Top panel for the table unit of a therapy glove; 10,000 a year. It carries all the electronics and lifts off for service.

Datum: centre of the case's rim, whose plane slopes 20°; y toward the back, z outward. The rim runs from y = -105 to 107, is 163 wide in front and 165.5 behind, with 22 mm corners. The case's side walls are 2.5 thick and lean out 1° toward the rim. Tapping screws of 2.9 × 9.5 mm come through them at z = -6: right at y = -72 and -20, left at -72 and 70.

Display: centre y = 8, holes ±44, ±32.5, glass 7.6 above its board, view 72 × 40. Control board: centre y = -62, 1.6 thick, holes ±36, ±19; a 7 mm control bush at its centre, with a seat 6.5 above the board; 12 mm keys at x = ±26 and ±46. Power board: centre y = 72, holes ±53, ±18, and one at 0, 18. Tapping screws hold them: 2.2 × 9.5 for the display, 2.9 × 8 for both boards. A film is glued on top. Keys are pressed with 5 N, and parcels bring 50 g shocks.

Everything hangs from this part, so I make it one ABS moulding: a shallow tray 10 mm high with 2.5 mm walls, 2° of draft and a 4 mm rounded edge. The top stays flat for the film.

Thirteen posts grow from the inside of the roof, and their lengths set the heights. At 8 mm the display's glass sits 0.4 mm below the roof and is not pressed by it. At 6.5 mm the control's seat just meets the roof. The power board hangs on 7.5 mm posts, level with the rim.

The roof has a 7.2 mm hole for the bush, four of 12.8 for the keys and a window of 72 × 40. The film seals the window.

The fixing screws come from the sides, so four lugs reach down to z = -10.5 behind the case walls. Each is 8 mm thick, for the thread, with a 2.3 mm pilot hole. Slides form those holes, since they lie across the mould's opening. Alone, the lugs' draft would leave a wedge-shaped gap between each lug and the tray's wall, 0.14 mm wide at the rim and 2.6 mm deep. Mould steel that thin would break, so a pad 2 mm thick, about half of it sunk in the wall, and 2 mm wider than the lug, joins each lug to the wall from the roof down to z = 0. It ends there, because further down it would run into the case's wall.

CAD program (CadQuery, mm):

```python
"""Lid."""

import math
import cadquery as cq

DRAFT = 1


def tan(degrees):
    return math.tan(math.radians(degrees))


def point(place, x=0, y=0, z=0):
    return cq.Vector(*(place * cq.Location((x, y, z))).toTuple()[0])


CASE_W = 160
CASE_D = 195
CASE_R = 20
WALL = 2.5
FOOT_H = 3
SLOPE, LID_H, LID_EDGE = 20, 10, 4  # the sloping panel
LID = cq.Location((0, 0, 124.5), (1, 0, 0), SLOPE)  # z = 0 is the rim of the case
ROOF = LID_H - WALL
LUGS, LUG_Z, LUG_W, LUG_T = {90: (-72, -20), 270: (-72, 70)}, -6, 6.2, 8
PAD_T = 2  # joins a lug to the tray's wall
PILOT = 2.3
SMALL_PILOT = 1.75
BOSS_D = 6
SMALL_BOSS_D = 4.8
BOARD_T = 1.6
LCD, LCD_HOLES, WINDOW = (0, 8, ROOF - 8), [(x, y) for x in (-44, 44) for y in (-32.5, 32.5)], (72, 40)
CONTROL = (0, -62, ROOF - 6.5 - BOARD_T)
CONTROL_HOLES = [(x, y) for x in (-36, 36) for y in (-19, 19)]
KEYPAD_X, KEY_PITCH, KEY_CAP = 36, 20, 12
KEYS = [s * KEYPAD_X + k * KEY_PITCH / 2 for s in (-1, 1) for k in (-1, 1)]
POWER = (0, 72, 0)
POWER_HOLES = [(x, y) for x in (-53, 0, 53) for y in (-18, 18) if x or y > 0]


def flare(z):
    return (z - FOOT_H) * tan(DRAFT)


def on_wall(side, along, z):
    """A frame on the outside of a wall (0 front, 90 right, 180 back, 270 left): x along it, y inward, z up."""
    out = (CASE_W if side % 180 else CASE_D) / 2 + flare(z)
    return cq.Location((0, 0, 0), (0, 0, 1), side) * cq.Location((along, -out, z), (1, 0, 0), DRAFT)


LID_SCREWS = [on_wall(side, s * point(LID, 0, y, LUG_Z).y, point(LID, 0, y, LUG_Z).z) for side, s in ((90, 1), (270, -1)) for y in LUGS[side]]


def rim_outline(wall=0.0):
    """Where the flaring walls meet the sloping lid, in the lid's plane."""
    corners = []
    for s in (-1, 1):
        y = s * (CASE_D / 2 + flare(point(LID).z) - wall) / (math.cos(math.radians(SLOPE)) - s * math.sin(math.radians(SLOPE)) * tan(DRAFT))
        half = CASE_W / 2 + flare(point(LID, 0, y).z) - wall
        corners += [(s * half, y), (-s * half, y)]
    return cq.Sketch().polygon(corners + corners[:1]).vertices().fillet(CASE_R + 2 - wall)


def posts(place, holes, z, d, pilot):
    """Screw bosses with draft that stand on the roof, and their pilot holes, which go a little way into the wall."""
    high = ROOF - place[2] - z
    deep = high + 0.6
    boss = cq.Solid.makeCone(d / 2, d / 2 + high * tan(0.6), high)
    hole = cq.Solid.makeCone(pilot / 2 + 0.02, pilot / 2 - deep * tan(0.55) + 0.02, deep)
    tips = cq.Workplane("XY", origin=(place[0], place[1], place[2] + z)).pushPoints(holes)
    return (
        tips.eachpoint(lambda at: boss.moved(at), useLocalCoordinates=True),
        tips.eachpoint(lambda at: hole.moved(at), useLocalCoordinates=True),
    )


def lid_form(wall=0.0):
    return (
        cq.Workplane("XY")
        .placeSketch(rim_outline(wall))
        .extrude(LID_H - wall, taper=2)
        .faces(">Z")
        .edges()
        .fillet(LID_EDGE - wall)
    )


def lid_windows():
    window = (
        cq.Workplane("XY", origin=(0, LCD[1], ROOF))
        .rect(*WINDOW)
        .extrude(WALL)
        .edges("|Z")
        .fillet(2)
    )
    return control_openings(7.2).union(window)


def control_openings(knob):
    return (
        cq.Workplane("XY", origin=(0, CONTROL[1], ROOF))
        .circle(knob / 2)
        .pushPoints([(x, 0) for x in KEYS])
        .circle(KEY_CAP / 2 + 0.4)
        .extrude(WALL)
    )


lid = lid_form().cut(lid_form(WALL)).cut(lid_windows())

for at in LID_SCREWS:  # a lug behind each screw in the side walls
    p = point(LID.inverse * at, 0, WALL - 0.1)
    top = cq.Plane(origin=(p.x, p.y, ROOF + 0.5), xDir=(-p.x, 0, 0), normal=(0, 0, -1))
    lug = (
        cq.Workplane(top)
        .center(LUG_T / 2, 0)
        .rect(LUG_T, LUG_W)
        .extrude(ROOF + 5 - LUG_Z, taper=DRAFT)
    )
    # a pad fills the gap that the lug's draft leaves at the wall, down to the rim
    pad = cq.Workplane(top).rect(PAD_T, LUG_W + PAD_T).extrude(ROOF + 0.5, taper=DRAFT)
    screw = point(LID.inverse * at)
    lug_hole = (
        cq.Workplane(cq.Plane(origin=screw.toTuple(), xDir=(0, 1, 0), normal=(-screw.x, 0, 0)))
        .circle(PILOT / 2)
        .extrude(WALL + LUG_T + 0.6)
    )
    lid = lid.union(lug).union(pad).cut(lug_hole)

for place, holes, z, d, pilot in (
    (LCD, LCD_HOLES, 0, SMALL_BOSS_D, SMALL_PILOT),
    (CONTROL, CONTROL_HOLES, BOARD_T, BOSS_D, PILOT),
    (POWER, POWER_HOLES, 0, BOSS_D, PILOT),
):
    bosses, pilots = posts(place, holes, z, d, pilot)
    lid = lid.union(bosses).cut(pilots)

result = lid
```
